- Ties the front bulkhead of a robot's cabinet to its rear panel, and holds the roof down.
- Datum: the rear face of the bulkhead. The rear panel's inner face is 375 mm behind it.
- One M5 screw comes through each of the two panels, 10 mm below the roof's underside.
- The roof is screwed down with M4 from above, 37 and 337 mm behind the datum; the place should allow for tolerances in the roof.
- A stick-on mount for a cable bundle needs a flat strip underneath.
- Loads: the roof with a light plastic funnel, and a hand that steadies itself on it.
- It sits above the cabinet's wet system, in damp air; no liquid reaches it.
- Two per robot, 400 a year.

Roof holes that may be a little off ask for a thread that can slide. A stock slotted profile, 20 × 20 mm with a 6 mm slot, gives that: M4 slot nuts go in from the end and are pushed to their places. Being 20 mm high with its screw in the middle, the bar lies flush under the roof when its ends are screwed 10 mm below it.

The profile's central bore is 4.2 mm, the core size for M5, so each end is simply tapped, 16 mm deep. The bar is sawn to 375 mm and sets the distance between the two panels.

All four sides are alike, so it can't be fitted the wrong way round, and the lands beside the lower slot take the cable mount. Aluminium 6063-T6 stands the damp without a coating. There are no drilled holes, brackets or welds.

The model, in FreeCAD:

```python
"""Roof rail, drawn on end: z runs along the bar, from the rear panel's inner face forward to the bulkhead, and y points up to the roof. The origin is in the middle of the section."""

import math
import FreeCAD as App
import Part
from FreeCAD import Vector


def sin(angle):
    return math.sin(math.radians(angle))


def cos(angle):
    return math.cos(math.radians(angle))


PROFILE = 20
POST_YS = (-87, 268)
BULKHEAD_Y, REAR_Y = POST_YS[0] - PROFILE / 2, POST_YS[1] + PROFILE / 2


def slot_profile():
    side = [(10, -9.5), (10, -3.1), (8.2, -3.1), (8.2, -5.5), (6.6, -5.5), (3.9, -2.8)]
    side += [(x, -y) for x, y in side[::-1]]
    return [(round(x * cos(a) - y * sin(a), 2), round(x * sin(a) + y * cos(a), 2)) for a in range(0, 360, 90) for x, y in side]


length = REAR_Y - BULKHEAD_Y

points = [Vector(x, y, 0) for x, y in slot_profile()]
bar = Part.Face(Part.makePolygon(points + points[:1])).extrude(Vector(0, 0, length))
bar = bar.cut(Part.makeCylinder(2.1, length))
for z in (0, length - 16):
    bar = bar.cut(Part.makeCylinder(5 / 2, 16, Vector(0, 0, z)))

result = bar
Part.show(result)
```
